Four arms of a small quadcopter meet under its body, and this part holds their roots up against the bottom plate. All positions are from the aircraft's centre.

- The arms lie on the 45-degree lines, are 5 mm thick and rest on this part's upper face.
- M3 screws pass up through it on each line at radii 11, 21.6 and 31 mm. The 12 mm screws thread into nuts whose far face is 9.5 mm above the arms' underside.
- The bottom plate's mid-plane is 6.5 mm above the arms' underside.
- Worst load: 390 N upward on one arm, 116.7 mm out. This part and the bottom plate resist it as a couple.
- A key must reach post screws with 5.7 mm heads from below, at x = ±31.5, y = ±13.2.
- The ground is 8.5 mm below the arms.
- 500 a year, used outdoors. Carbon laminate can't be cut here.

The crash pulls this plate apart along the loaded arm. Across the screw hole at 21.6 mm the moment is 390 N x 95.1 mm = 37.1 N m. Over a lever of 6.5 + 1.25 = 7.75 mm that is 4.8 kN.

I cut the plate from FR4 on the circuit-board line. The lobe is 17.4 mm wide there, so 14.2 x 2.5 mm remains beside the hole and carries 135 MPa. Glass laminate pulled at 45 degrees to its weave bears about 190. But two of the three screws sit in the arm's open slot and pass the shear by clamping alone, so this joint needs a drop test.

The 2.5 mm thickness is also what the 12 mm screws leave above their heads.

The shape is a cross. Each lobe narrows to 15 mm and ends 37.5 mm out, which supports the arm past its last screw and leaves the post screws open to a key. Radii of 7 mm between the lobes spread the stress where they join. There is a 6 mm hole in the centre.

CAD program (CadQuery, mm):

```python
"""Clamp plate, drawn upside down: the arms rest on the face at z = 0, and +z points to the ground."""

import math
import cadquery as cq

CLAMP_T = 2.5
EDGE_BREAK = 0.3
M3_HOLE = 3.2
STACK = 30.5                          # standard 30.5 x 30.5 M3 controller pattern
STACK_R = STACK / math.sqrt(2)
ARM_SCREW_R = (11, 31)
CENTRE_HOLE = 6


def polar(r, degrees):
    return r * math.cos(math.radians(degrees)), r * math.sin(math.radians(degrees))


def diagonal(*radii):
    """Points on the four arm axes."""
    return [polar(r, 45 + 90 * k) for r in radii for k in range(4)]


def clamp_plate_outline():
    """The sharp corners: one between each pair of arms and two at each arm tip."""
    tip, half = ARM_SCREW_R[1] + 6.5, 7.5
    lean, r = math.degrees(math.atan2(half, tip)), math.hypot(tip, half)
    return [c for a in range(0, 360, 90) for c in (polar(13.6, a), polar(r, a + 45 - lean), polar(r, a + 45 + lean))]


result = (
    cq.Workplane("XY")
    .polyline(clamp_plate_outline())
    .close()
    .extrude(CLAMP_T)
    # arm tips
    .edges("|Z")
    .filter(lambda e: e.Center().Length > 20)
    .fillet(6)
    # corners between the arms
    .edges("|Z")
    .filter(lambda e: e.Center().Length < 20)
    .fillet(7)
    .faces(">Z")
    .edges()
    .chamfer(EDGE_BREAK)
    .faces(">Z")
    .workplane(origin=(0, 0, 0))
    .pushPoints(diagonal(*ARM_SCREW_R, STACK_R))
    .hole(M3_HOLE)
    .faces(">Z")
    .workplane(origin=(0, 0, 0))
    .hole(CENTRE_HOLE)
)
```
